Needed: 560,000 small holders a year, 28 for each air-driven training glove. They keep a corrugated tube at a fixed height over the cloth on the back of a hand.

Datum: the tube's axis.
- The tube has a plain neck, 9 mm in diameter and 8 mm long, between folds 16 mm in diameter. It is thin, soft plastic and closed at one end.
- The cloth lies 12 mm below the axis. On a finger it is 17 mm wide.
- Two prongs come up through the cloth, each 2.8 mm along the tube and 1.2 mm across it, 8 mm apart across the tube. They stand 3 to 3.5 mm above the cloth.
- Under pressure the curved tube pulls away from the hand with up to 14 N; under vacuum it presses down.
- On a straight finger the next holder's centre may be only 16 mm away.
- Tubes are fitted by hand and can be replaced. Parcels get dropped.

The 16 mm folds cannot pass through a ring that fits a 9 mm neck, so the bracket opens to the side. The load runs square to that opening and does not drive the neck out.

The seat is 9.1 mm and the throat 7.8 mm, so the soft neck is squeezed 0.6 mm a side as it snaps in through a flared mouth. Opposite the mouth the band is thinned to 2.1 mm, against almost 3 mm elsewhere, so it springs a little too.

At 7.5 mm long it fits between the folds. The foot spreads to 15.5 mm against rocking and stays on the 17 mm cloth.

One pocket in the foot, 5.8 mm deep, takes both prongs with cement. Below their points they bond on about 19 mm², so 14 N means 0.75 MPa.

ABS is tough, springy and easy to cement. At this volume it is injection moulded, parted in the middle with 1° of draft each way; a slide cores the foot.

The part in CadQuery (millimetres):

```python
"""Bracket."""

import math
import cadquery as cq

NECK_D = 9
STAND = 12  # from the tube's axis down to the cloth
BRACKET_W, BAND_R, FOOT_W = 7.5, 7.5, 15.5
SEAT_PLAY, MOUTH = 0.1, 9.6
CATCH = 0.6
BAND, RELIEF_FROM, RELIEF_TO = 2.1, 125, 220  # behind the neck the band is thinner, and springs
PRONG_L = 2.8
PRONG_W = 1.2
PRONG_PITCH = 8
PRONG_PLAY = 0.05
FOOT_CORE = 5.8
DRAFT, PIN_DRAFT, NOTCH_R = 1, 0.6, 0.3


def draft(depth):
    """What a core pin loses of its diameter over that depth."""
    return 2 * depth * math.tan(math.radians(PIN_DRAFT))


def drafted(profile, length, taper):
    """A profile drawn out along the tube, narrowing by the taper."""
    inset = length * math.tan(math.radians(taper))
    end = profile.offset2D(-inset, "intersection")[0].translate(cq.Vector(length, 0, 0))
    return cq.Workplane(obj=cq.Solid.makeLoft([profile, end]))


def arch(radius):
    """A bracket seen along the tube: a round band on a flat foot."""
    return (
        cq.Workplane("YZ")
        .moveTo(-FOOT_W / 2, -STAND)
        .lineTo(FOOT_W / 2, -STAND)
        .lineTo(radius, 0)
        .threePointArc((0, radius), (-radius, 0))
        .close()
        .val()
    )


def keyhole(neck, catch, length):
    """The seat of a neck, which snaps in from the side, +Y, through a flared throat."""
    seat, throat, mouth = (neck + SEAT_PLAY) / 2, neck / 2 - catch, MOUTH / 2
    points = [
        (0, -throat),
        (seat, -throat),
        (FOOT_W / 2 + 1, -mouth),
        (FOOT_W / 2 + 1, mouth),
        (seat, throat),
        (0, throat),
    ]
    flare = length * math.tan(math.radians(DRAFT))
    bore = cq.Workplane("YZ").circle(seat).workplane(offset=length).circle(seat + flare).loft()
    return bore.union(drafted(cq.Workplane("YZ").polyline(points).close().val(), length, -DRAFT))


def sector(radius, start, end):
    def rim(angle):
        return radius * math.cos(math.radians(angle)), radius * math.sin(math.radians(angle))

    return (
        cq.Workplane("YZ")
        .moveTo(0, 0)
        .lineTo(*rim(start))
        .threePointArc(rim((start + end) / 2), rim(end))
        .close()
    )


def prong_room(length, width, sole, low, high):
    """A drafted pocket over a sole at that height, from low to high, in which prongs of that size have their play."""
    sections = []
    for z in (low, high):
        play = PRONG_PLAY + draft(FOOT_CORE / 2 - z) / 2
        section = cq.Sketch().rect(length + 2 * play, width + 2 * play).vertices().fillet(NOTCH_R + play).reset()
        sections.append(section.moved(cq.Location(cq.Vector(0, 0, sole + z))))
    return cq.Workplane("XY").placeSketch(*sections).loft()


def foot_core():
    """The pocket in a foot, whose ends take the prongs."""
    room = prong_room(PRONG_L, PRONG_PITCH + PRONG_W, -STAND, 0, FOOT_CORE)
    return room.faces(">Z").edges().fillet(NOTCH_R - PRONG_PLAY)


def bracket(length, seat):
    """Drafted both ways from the middle, where it is parted: each half has that length along the tube."""
    relief = sector(BAND_R - BAND, RELIEF_FROM, RELIEF_TO)
    relief = relief.val().fillet2D(2 * NOTCH_R, relief.vertices("not >Y").vals())
    half = drafted(arch(BAND_R), length, DRAFT).cut(seat).cut(drafted(relief, length, -DRAFT))
    return half.mirror("YZ", union=True).cut(foot_core())


seat = keyhole(NECK_D, CATCH, BRACKET_W / 2)

result = bracket(BRACKET_W / 2, seat)
```
